A robot's wheel has a split rim of 1.52 mm mild steel, and tyre pressure pulls its outer half off the hub with about 3.6 kN. The rim's disc is flat out to 65.8 mm diameter, where it bends away, and four M6 screws on a 50 mm circle hold it, beside a 32 mm hub barrel that passes through; something must spread the screws' grip over that disc. It sits behind a cap, but damp reaches it.

Without help, the thin disc would have to bend between the screws and the tyre. The pull acts about 7.5 mm outside the screw circle, so between the screw holes the bending moment is 3,600 x 7.5 / (π x 50 - 4 x 6.6) = 207 N mm per mm. In 1.52 mm sheet that means about 540 MPa, well beyond mild steel's yield.

A flat ring 3.42 mm thick brings it down to about 106 MPa, and S355 leaves ample margin. Its outside diameter is 65 mm, so it supports the disc almost to the bend without riding up on the radius. The 32.5 mm bore slips over the barrel, and four 6.6 mm holes take the screws.

Being flat, it needs only the laser. Tumbling takes off the burr that would otherwise mark the rim, and zinc plating keeps rust away.

The part in build123d (millimetres):

```python
"""Rim ring. Holds the outer rim half against the tyre's 1.5 bar, as the hub's flange holds the inner one"""

from math import cos, radians, sin
from build123d import *

CLEAR = {3: 3.4, 4: 4.5, 5: 5.5, 6: 6.6, 8: 9}  # clearance holes
RIM_PCD, RIM_RING_T = 50, 3.42
HUB_D = 32
HUB_FLANGE_D = 66


def bolt_circle(pcd):
    """Four places on a circle, on the diagonals."""
    return [(pcd / 2 * cos(radians(a)), pcd / 2 * sin(radians(a))) for a in (45, 135, 225, 315)]


with BuildPart() as ring:
    with BuildSketch():
        Circle(HUB_FLANGE_D / 2 - 0.5)
        Circle(HUB_D / 2 + 0.25, mode=Mode.SUBTRACT)
        with Locations(bolt_circle(RIM_PCD)):
            Circle(CLEAR[6] / 2, mode=Mode.SUBTRACT)
    extrude(amount=RIM_RING_T)

result = ring.part
```
